A driverless mower lifts its cutting deck with one electric actuator. This part carries the actuator's fixed end between two lengthwise frame members.

Datum: midway between the members, level with their tops.
- The members are welded steel tubes, 25 mm wide and 50 mm high. Their inner faces lie at 217.5 mm to left and right.
- A flat floor rests on their tops, so nothing but the lugs may stand above the datum.
- Two upright steel lugs are welded on top. Each is 10 mm thick with a foot 40 mm long fore and aft; their inner faces are 29 mm apart.
- The actuator's pin goes through the lugs 85 mm above the datum. It pulls forward, almost level, with up to 2,000 N.
- The underside is open to wet grass and wash-down.
- 40 a year.

The pull does two things: it bends the part forward, and, acting 85 mm above it, twists it. A closed section suits both, so I saw a piece of 50 × 25 × 2.5 mm S235 tube to 435 mm, which fills the gap and can be welded to both members.

It lies flat. The 50 mm side then lies along the pull, and the 40 mm of flat between the rounded corners takes the lugs' feet. Bending comes to 1,000 N × 198 mm over 3,950 mm³, or 50 MPa. The twist is 2,000 N × 97.5 mm, shared by two ends, which adds about 18 MPa of shear.

Welding closes both ends, so the hot air needs a way out. A 6 mm vent goes through the bottom wall at mid-length. There it lies on the neutral line of the forward bending and lets water drain out again.

The model, in CadQuery:

```python
"""Anchor tube. The origin is its middle, 12.5 below the datum; its length, left to right on the mower, lies along y."""

import cadquery as cq

BEARER_X, BEARER_W, BEARER_H, BEARER_WALL, BEARER_R = 230, 25, 50, 2.5, 5


def rounded_bar(w, h, length, radius):
    return cq.Workplane("XY").box(w, length, h).edges("|Y").fillet(radius)


ANCHOR_L = 2 * BEARER_X - BEARER_W

bore = rounded_bar(
    BEARER_H - 2 * BEARER_WALL, BEARER_W - 2 * BEARER_WALL, ANCHOR_L, BEARER_R - BEARER_WALL
)
tube = rounded_bar(BEARER_H, BEARER_W, ANCHOR_L, BEARER_R).cut(bore)

vent = cq.Workplane("XY").workplane(offset=-BEARER_W / 2).circle(6 / 2).extrude(5, both=True)
tube = tube.cut(vent)  # weld vent

result = tube
```
